The plunger of our lifting solenoid hangs on a cord, and this part joins the two. The cord is nylon, 1.2 mm thick, runs straight up on the plunger's axis and ends in a knot. It must be possible to tie the knot again after the crane has been built.

The plunger ends in an M4 thread. A loose washer, 12 mm across and 1 mm thick, lies on its shoulder; 5.5 mm of thread stands above the washer. Your part has to clamp that washer, because it ends the plunger's stroke.

The cord pulls with 0.5 N in use and with about 8 N if somebody tugs at the boom. Everything hangs on a finely balanced boom, so stay under 4 g. There is free space of 40 mm above. Indoor use; we need 120 a year.

The weight limit points to plastic, and the thread to one that taps cleanly. I use a block of white acetal, 13 x 12 x 11 mm, sawn from bar. It weighs about 2 g and is easy to grip while it is screwed down onto the washer.

The M4 hole comes from below. A 1.6 mm hole comes down from the top for the cord. They meet in a 4 mm pocket drilled in from one end, 9 mm deep and centred 7.5 mm up. The pocket's lower edge lies at 5.5 mm, just where the plunger's thread ends, so the knot has the whole pocket to itself.

The pocket stays open at the side, so the knot can be pulled out and tied again without unscrewing anything. Above it 1.5 mm of acetal holds the knot back.

The part in OpenSCAD (millimetres):

```openscad
// Plunger head.

$fn = 96;

head_l = 13;
head_w = 12;
head_h = 11;
cord_hole = 1.6;
// open pocket for the cord's knot
knot_z = 7.5;
pocket_d = 4;
pocket_depth = 9;

eps = 0.01;

module body() {
    difference() {
        translate([-head_l / 2, -head_w / 2, 0])
            cube([head_l, head_w, head_h]);
        translate([0, 0, -eps])
            cylinder(h = head_h + 2 * eps, d = cord_hole);
    }
}

module screw_hole() {
    translate([0, 0, -eps])
        cylinder(h = knot_z + eps, d = 4); // M4
}

module pocket() {
    translate([head_l / 2 - pocket_depth, 0, knot_z])
        rotate([0, 90, 0])
            cylinder(h = pocket_depth + eps, d = pocket_d);
}

difference() {
    body();
    screw_hole();
    pocket();
}
```
